We want one post for three jobs in a folding drone, 21,000 a year in all. It always stands between two 2 mm laminate plates whose inner faces are 23 mm apart, and is held by an M2.5 screw through each.

One post keeps the hub plates apart. Four do the same between the cheeks of the landing legs. The last two are hinge pins for the levers that lock the legs: a moulded lever 22.6 mm wide, with a 5.2 mm bore, swings on the post through 88°.

The plates' holes are 3.3 mm. Screws reach up to 3.6 mm past the plate's inner face. In the worst landing a lever presses on its pin with 580 N, half through each of two ears centred 2.3 mm from the plates. The drone is used outdoors in dry weather.

The hinge sets the size. A 5 mm post leaves the lever 0.2 mm of play and still covers the 3.3 mm plate holes with its ends.

Each ear's 290 N acts 2.3 mm from its plate and gives 290 × 2.3 = 670 N mm. With the 2.5 mm thread inside, the section modulus is 11.5 mm³, so the stress is 58 MPa. Aluminium 6061-T6 yields near 275 MPa, so it will do and steel's weight is not needed.

Each post is sawn from drawn 5 mm bar, so the outside needs no cutting. The ends are faced to 23 mm, since that length sets the gap between the plates, and get 0.2 mm chamfers. The core hole runs right through, and M2.5 threads go in 6 mm from each end, well beyond the screws' 3.6 mm.

The model, in CadQuery:

```python
"""Spacer."""

import cadquery as cq

GAP = 23  # between the hub plates, and between the cheeks of a leg
M25 = 2.5
CORE_25 = 2.05
SPACER_D = 5
SPACER_TAP = 6

spacer = (
    cq.Workplane("XY")
    .circle(SPACER_D / 2)
    .extrude(GAP)
    .edges("%CIRCLE")
    .chamfer(0.2)
    .faces("<Z")
    .workplane()
    .hole(M25, SPACER_TAP)
    .faces(">Z")
    .workplane()
    .hole(M25, SPACER_TAP)
    .faces(">Z")
    .workplane()
    .hole(CORE_25)
)

result = spacer
```
